The last servo of a robot arm rolls the hand about the arm's own length. Its holder bolts to the wrist and also carries a camera support. The datum is the wrist's flat end face (x = 0) and the centre of its four M3 threads, 14 mm across by 10 mm high.

- Servo: 44.4 x 22 x 26 mm, output facing forward and 2 mm above the datum line, long end down. Its front is at x 37.5, with M2 threads on 18 x 40 mm centred 11 mm below the output.
- A cover on that front, 13.4 mm wide and 1.5 mm high, runs from 6.7 mm above the output to 27 mm below. The horn's hub starts 2 mm ahead of the front.
- A stub stands 5.2 mm out of the servo's back, and leads plug in there, 14 mm below the output.
- The camera support has four 3.4 mm holes, 24 mm along by 10 mm across, centred at x 19.75. Its underside lies 17.5 mm above the datum line.
- Load: 0.5 N m in use, 1.5 N m if the hand jams, either bending the arm up or down or twisting it about its length.

2,000 are needed each year.

The servo has to hang between a rear joint and a forward-facing horn, so I bend a bridge from 2 mm 5052 with a face down at each end, 39.5 mm over all.

The front face is 49.5 mm high and takes four M2 screws into the servo. Its 19 x 38.5 mm window lets the raised cover through, and clipped corners leave metal round the screw holes. The rear face stops at 27.5 mm, so the leads can leave below it. Between the faces there are 4.3 mm behind the stub.

The camera support screws into clinch nuts in the top. The weakest section runs through a pair of them, where the side reliefs leave 22.3 mm of width and the nut holes 13.9. A jam that bends the arm gives 1470 / 9.3 = 160 MPa there, below the sheet's yield of about 190. One that stalls the roll servo twists the top instead, with 3.3 x 1470 / (13.9 x 2²) = 87 MPa of shear, below the 110 or so at which the sheet yields in shear. Normal use gives a third of either. Side flanges 19 mm deep stiffen the top between the faces.

The front face's upper M2 holes start only 1.3 mm from a bend, and the nut holes 1.65 mm. Bending would pull them oval, so I leave these six holes out of the flat blank and have them drilled from outside once the part is bent, in a jig pinned to the lower two M2 holes. The clinch nuts are pressed in after that, with a punch that reaches up between the faces.

The part in build123d (millimetres):

```python
"""Roll holder, drawn upside down: z points down from the top's outer face, 17.5 above the datum line, and the origin is at the brief's x 19.75."""

import math
from functools import cache
from build123d import *

SHEET = 2
BEND_R = 2  # one thickness, the least that 5052 bears
BEND = BEND_R + SHEET
RELIEF = 1
M2_CLEAR = 2.4
M3_CLEAR = 3.4
CLINCH_HOLE = 4.2
JOINT_HOLES = (14, 10)  # four M3 wherever two brackets meet
STAR_W, STAR_R = 3, 2.5
STAR_SHORT = 12
STAR_WEB = 13
SERVO_T = 26
SERVO_X = 11
SERVO_HOLES = (40, 18)
HOLDER_PLAY = 0.3  # play in the wrist's own servo holder, whose width this part shares; here the servo has 2.15 free on each side
HOLDER_W = SERVO_T + HOLDER_PLAY + 2 * SHEET
HOLDER_BACK = 17.5
HOLDER_END_H = 27.5
CORNER_R = 3
ROLL_L, ROLL_RISE = 39.5, 2
ROLL_FRONT_H, ROLL_WINDOW, ROLL_WINDOW_CLIP = 49.5, (19, 38.5), 4.5
ROLL_WINDOW_START = BEND + 2 * SHEET  # clear of the bend
ROLL_SIDE_L, ROLL_SIDE_TOP, ROLL_SIDE_H, ROLL_SIDE_NECK = 34, 5.2, 19, 23
ROLL_STAR = (22, 10)
CAMERA_FOOT_HOLES = (24, 10)
STANDING = (Align.CENTER, Align.MIN)


def polar(radius, angle):
    return radius * math.cos(math.radians(angle)), radius * math.sin(math.radians(angle))


def corners(along, across, x=0, y=0):
    return [(x + i * along / 2, y + j * across / 2) for i in (-1, 1) for j in (-1, 1)]


@cache
def star(along, across):
    """The crossed slots in the rear and side faces."""
    with BuildSketch() as cut:
        SlotOverall(along, STAR_W)
        SlotOverall(across, STAR_W, rotation=90)
        fillet(cut.vertices().sort_by_distance((0, 0, 0))[:4], min(STAR_R, (min(along, across) - 2 * STAR_W) / 2 - 0.2))
    return cut.sketch


def flange_plane(azimuth, outside):
    """A flange's outer face: x along the bend, y up from the web's underside."""
    return Plane((*polar(outside, azimuth), 0), x_dir=(*polar(1, azimuth + 90), 0), z_dir=(*polar(1, azimuth), 0))


def flange(face, azimuth, outside, width):
    """A face bent up square from a web that lies on z = 0, with its bend of that width."""
    plane = flange_plane(azimuth, outside)
    with BuildPart() as bent:
        with BuildSketch(Plane(plane.origin, x_dir=plane.z_dir, z_dir=-plane.x_dir)):
            with Locations((-BEND, BEND)):
                Circle(BEND)
                Circle(BEND_R, mode=Mode.SUBTRACT)
                Rectangle(BEND, BEND, align=(Align.MIN, Align.MAX), mode=Mode.INTERSECT)
        extrude(amount=width / 2, both=True)
        extrude(plane * face, SHEET, dir=-plane.z_dir)
    return bent.part


@cache
def end_face(width, hole, star_width=STAR_WEB):
    """The face where two brackets meet, its star and holes centred on the link's centre line."""
    with BuildSketch() as face:
        with Locations((0, BEND)):
            Rectangle(width, HOLDER_END_H - BEND, align=STANDING)
        fillet(face.vertices().group_by(Axis.Y)[-1], CORNER_R)
        with Locations((0, HOLDER_BACK)):
            add(star(star_width, STAR_SHORT), mode=Mode.SUBTRACT)
            with Locations(*corners(*JOINT_HOLES)):
                Circle(hole / 2, mode=Mode.SUBTRACT)
    return face.sketch


@cache
def roll_web():
    with BuildSketch() as web:
        Rectangle(ROLL_L - 2 * BEND, HOLDER_W)
        with GridLocations(0, HOLDER_W, 1, 2):
            RectangleRounded(ROLL_SIDE_NECK + 2 * SHEET, 2 * BEND, RELIEF - 0.1, mode=Mode.SUBTRACT)
        with Locations(*corners(*CAMERA_FOOT_HOLES)):  # 1.65 from the bends, so drilled after bending
            Circle(CLINCH_HOLE / 2, mode=Mode.SUBTRACT)
    return web.sketch


@cache
def roll_side():
    with BuildSketch() as face:
        with Locations((0, ROLL_SIDE_TOP)):
            RectangleRounded(ROLL_SIDE_L, ROLL_SIDE_H - ROLL_SIDE_TOP, BEND, align=STANDING)
        with Locations((0, BEND)):
            Rectangle(ROLL_SIDE_NECK, SHEET, align=STANDING)
        with Locations((0, (ROLL_SIDE_TOP + ROLL_SIDE_H) / 2)):
            add(star(*ROLL_STAR), mode=Mode.SUBTRACT)
    return face.sketch


@cache
def roll_front():
    middle = HOLDER_BACK - ROLL_RISE + SERVO_X
    with BuildSketch() as window:
        Rectangle(*ROLL_WINDOW)
        chamfer(window.vertices(), ROLL_WINDOW_CLIP)
        fillet(window.vertices(), RELIEF)
    with BuildSketch() as face:
        with Locations((0, BEND)):
            Rectangle(HOLDER_W, ROLL_FRONT_H - BEND, align=STANDING)
        fillet(face.vertices().group_by(Axis.Y)[-1], SHEET)
        with Locations((0, ROLL_WINDOW_START + ROLL_WINDOW[1] / 2)):
            add(window.sketch, mode=Mode.SUBTRACT)
        with Locations(*corners(*SERVO_HOLES[::-1], 0, middle)):  # the two that start 1.3 from the bend are drilled after bending
            Circle(M2_CLEAR / 2, mode=Mode.SUBTRACT)
    return face.sketch


def roll_flanges():
    return [(end_face(HOLDER_W, M3_CLEAR), 180, ROLL_L / 2, HOLDER_W), (roll_front(), 0, ROLL_L / 2, HOLDER_W),
            *[(roll_side(), side, HOLDER_W / 2, ROLL_SIDE_NECK) for side in (90, 270)]]


with BuildPart() as holder:
    extrude(roll_web(), SHEET)
    for side in roll_flanges():
        add(flange(*side))

result = holder.part
```
